- Spreads the thrust of a sealant gun's rod over a thin, flexible piston in a 48.4 mm bore.
- Datum: the rod's front end face, which is 7.3 mm across and has an M5 thread in its centre.
- An M5 screw from the front holds piston and plate on the rod. It carries only the pull back.
- The piston's lip needs about 2 mm all round, between plate and bore.
- With the rod drawn back, its end face is level with the front of a hexagon screw's head, 19 mm across flats and 5 mm high. The head stands on a flat washer 44 mm across.
- Every millimetre saved here is room for the sealant pack.
- Thrust: up to 1,950 N, spread over the front.
- Fifty thousand a year, with damp and sealant about.

A flat disc would stop on the screw head and leave the 5 mm beside it unused. This plate is dished 4.5 mm forward, so its rim drops round the head and stops 0.5 mm short of the washer. The flat inside the dish has a radius of about 11.4 mm, which clears the head's corners at 11 mm. The dish also makes the plate stiffer than a flat disc.

It is 3 mm structural steel S355, blanked, dished in one draw, then pierced and zinc-plated. The slope of 55° and the 3 mm inside bends suit that draw.

The 44 mm diameter leaves 2.2 mm a side for the lip. The 5.3 mm hole passes the M5 screw and leaves a ring of 19.5 mm² on the rod's end, so the worst thrust presses there with 1,950 / 19.5 = 100 MPa, well under yield. Bending of the rim is to be proved by a load test.

The model, in FreeCAD:

```python
"""Push plate. Backs the piston. Fully drawn back, its dish nests over the head of the hollow screw.

z = 0 is the back of the rim, and the front faces -z. The rod's end face, the brief's datum, bears on the dish at z = -4.5.
"""

import FreeCAD as App
import Part
from FreeCAD import Vector
from math import cos, radians, sin, tan


def tand(angle):
    return tan(radians(angle))


PLATE_T, PLATE_D, PLATE_HOLE = 3, 44, 5.3
DISH, DISH_R, DISH_ANGLE, DISH_BEND = 4.5, 13, 55, 3


def dish_face(depth, start, reach):
    """Points of a face that lies depth ahead of the push plate's back, between two radii: its ends and the ends and middles of its two bends."""
    rim, shift = DISH_R + DISH / tand(DISH_ANGLE), depth * tand(DISH_ANGLE / 2)
    across, along = cos(radians(DISH_ANGLE)), sin(radians(DISH_ANGLE))
    low_r, high_r = DISH_BEND + depth, DISH_BEND + PLATE_T - depth
    # Distance from each corner to the ends of its bend
    low = low_r * tand(DISH_ANGLE / 2)
    high = high_r * tand(DISH_ANGLE / 2)
    # Offsets from the flat end of a bend to its middle, per unit of radius
    mid_x, mid_z = sin(radians(DISH_ANGLE / 2)), 1 - cos(radians(DISH_ANGLE / 2))
    return [
        Vector(start, 0, -DISH - depth),
        Vector(DISH_R + shift - low, 0, -DISH - depth),
        Vector(DISH_R + shift - low + low_r * mid_x, 0, -DISH - depth + low_r * mid_z),
        Vector(DISH_R + shift + low * across, 0, -DISH - depth + low * along),
        Vector(rim + shift - high * across, 0, -depth - high * along),
        Vector(rim + shift + high - high_r * mid_x, 0, -depth - high_r * mid_z),
        Vector(rim + shift + high, 0, -depth),
        Vector(reach, 0, -depth),
    ]


def face_edges(p):
    return [
        Part.LineSegment(p[0], p[1]).toShape(),
        Part.Arc(p[1], p[2], p[3]).toShape(),
        Part.LineSegment(p[3], p[4]).toShape(),
        Part.Arc(p[4], p[5], p[6]).toShape(),
        Part.LineSegment(p[6], p[7]).toShape(),
    ]


back = dish_face(0, PLATE_HOLE / 2, PLATE_D / 2)
front = dish_face(PLATE_T, PLATE_HOLE / 2, PLATE_D / 2)[::-1]

profile = Part.Wire(
    face_edges(back)
    + [Part.LineSegment(back[-1], front[0]).toShape()]
    + face_edges(front)
    + [Part.LineSegment(front[-1], back[0]).toShape()]
)

result = Part.Face(profile).revolve(Vector(0, 0, 0), Vector(0, 0, 1), 360)
Part.show(result)
```
